Under the control panel of a small tracked carrier we want a ledge that meets low obstacles before the stop button does. People will also put a foot on it: allow 1 kN at its front edge.

Measured forward from the machine's middle and up from the floor, the button's tip is at 598, and the deck above ends at 615; stay behind that. The panel's folded bottom edge has its underside at height 133, and the ledge must lie below it. An 8 mm bracket under the hull has its front face at 518. It is 312 mm wide, its lower edge is at height 98, and it has four 9 mm holes for M8 at height 112, at 104 and 136 mm either side of the middle. The ledge will get bent in time and must be replaceable outdoors with two spanners. 100 a year.

A ledge that gets bent should be cheap and bolt on, so it is one piece of 4 mm S235, laser-cut and folded like an upturned channel.

The top is 85 mm deep, from the bracket's face at 518 to 603, which is 5 mm ahead of the button and 12 mm behind the deck's edge. Its upper face is at height 133, right under the panel. A 22 mm front lip stiffens the edge, and its lower corners are rounded by 8 mm for shins.

The top is 266 mm wide, but the outer bolts stand at 136 mm from the middle. The rear flange therefore widens into ears, to the bracket's 312 mm, and its four 9 mm holes match the bracket. The nuts stay reachable from below.

A foot at the front edge gives 1,000 × 83 = 83 Nm at the rear bend. With 266 x 4 mm of sheet that is 117 MPa, half the yield strength.

The model, in CadQuery:

```python
"""Ledge."""

import cadquery as cq

HULL_Z = (137, 370)
SHEET_T = 4
LEDGE_W, LEDGE_T, LEDGE_Y, LEDGE_LIP, LEDGE_BACK_W = 266, 4, (-603, -518), 22, 312
LEDGE_BOLTS = [(s * x, 112) for s in (-1, 1) for x in (104, 136)]
BRACKET_Z = 98
CLEAR = {3: 3.4, 4: 4.5, 5: 5.5, 6: 6.6, 8: 9, 10: 11, 12: 13.5}

t, top = LEDGE_T, HULL_Z[0] - SHEET_T
front, back = LEDGE_Y
r_in, r_out = t, 2 * t

# The section of a sheet that is folded square
sheet = (
    cq.Workplane("YZ")
    .moveTo(front, top - LEDGE_LIP)
    .lineTo(front, top - r_out)
    .tangentArcPoint((r_out, r_out))
    .lineTo(back - r_out, top)
    .tangentArcPoint((r_out, -r_out))
    .lineTo(back, BRACKET_Z)
    .lineTo(back - t, BRACKET_Z)
    .lineTo(back - t, top - t - r_in)
    .tangentArcPoint((-r_in, r_in))
    .lineTo(front + t + r_in, top - t)
    .tangentArcPoint((-r_in, -r_in))
    .lineTo(front + t, top - LEDGE_LIP)
    .close()
    .extrude(LEDGE_W / 2, both=True)
)
# Lower corners of the front lip
sheet = sheet.edges("|Y").edges(">>Z[1]").fillet(8)

# Wider back plate
plate_top = top - 2 * t - 1
plate = (
    cq.Workplane("XZ", origin=(0, back, 0))
    .center(0, (BRACKET_Z + plate_top) / 2)
    .rect(LEDGE_BACK_W, plate_top - BRACKET_Z)
    .extrude(t)
    .edges("|Y and <Z").fillet(6)
    .edges("|Y and >Z").fillet(4)
)

bolts = (
    cq.Workplane("XZ", origin=(0, back, 0))
    .pushPoints(LEDGE_BOLTS)
    .circle(CLEAR[8] / 2)
    .extrude(t)
)

result = sheet.union(plate).cut(bolts)
```
